A rubber-bonded collet for thin tap shanks needs its gripping blades. Eight stand radially round the shank, and rubber is moulded around them later and must not pull off.

With the collet open, measured forward from the flat jaw face that backs the blades:

- Shanks: 2.5 to 4.5 mm in diameter.
- Nut cone: 16 degrees a side, narrowing forward, from 1.5 to 11.1 mm. Its radius, extended back to the jaw face, would be 6.78 mm.
- The jaw face supports radii from 3.4 to 4.9 mm.
- The nut advances toward the jaw to close the collet.
- The tap's square takes the torque; the blades centre the shank and hold it against a 21 N pull.

Quantity: 12,000 a year. Cutting oil and frequent tap changes are normal.

A flat blade with one straight edge along the shank and one sloped edge along the cone does the job, and a press makes it in one stroke. At 12,000 a year a stamping die is worth having. The strip is spring steel, hardened, and both working edges are ground.

The blade is 8.5 mm long. Its inner edge sits 2.25 mm from the axis when open, for a 4.5 mm shank. The outer edge slopes at 16 degrees, 0.02 mm inside the cone. Closing to 2.5 mm takes 1 mm inward, or 1 / tan 16° = 3.5 mm of nut travel.

At that smallest size eight radial blades would touch if they were 1.04 mm thick. I use 0.6 mm, which leaves room for rubber.

A 1 mm hole lets the rubber run through and tie the blade in. Its edge stays 0.9 mm from the sloped side. Corners are rounded to 0.3 mm.

The model, in FreeCAD:

```python
"""Small collet blade.

x is the distance from the shank's axis with the collet open.
y runs back from the blade's front end; the jaw face lies at y = 8.5.
CONE_FROM and COLLET_AT are measured back from the nut's front face.
"""

import math
import FreeCAD as App
import Part
from FreeCAD import Vector

NUT_MOUTH = 7.2
CONE_FROM = 0.7
CONE_ANGLE = 16
CONE = math.tan(math.radians(CONE_ANGLE))
SMALL_SHANK = 4.5
BLADE_T = 0.6
COLLET_L = 8.5
COLLET_AT = 3.3
BLADE_R = NUT_MOUTH / 2 + CONE * (COLLET_AT - CONE_FROM) - 0.02
BLADE_CORNER = 0.3
TIE_D = 1
TIE_AT = (4.7, 6.3)


def blade_corners(shank):
    return [(shank / 2, 0), (BLADE_R, 0), (BLADE_R + CONE * COLLET_L, COLLET_L), (shank / 2, COLLET_L)]


shank = SMALL_SHANK

corners = [Vector(x, y, 0) for x, y in blade_corners(shank)]
flat = Part.Face(Part.makePolygon(corners + corners[:1]))
blade = flat.extrude(Vector(0, 0, BLADE_T))
upright = [e for e in blade.Edges if e.BoundBox.ZLength > BLADE_T / 2]
blade = blade.makeFillet(BLADE_CORNER, upright)
# the rubber runs through
blade = blade.cut(Part.makeCylinder(TIE_D / 2, BLADE_T + 2, Vector(*TIE_AT, -1)))

result = blade
Part.show(result)
```
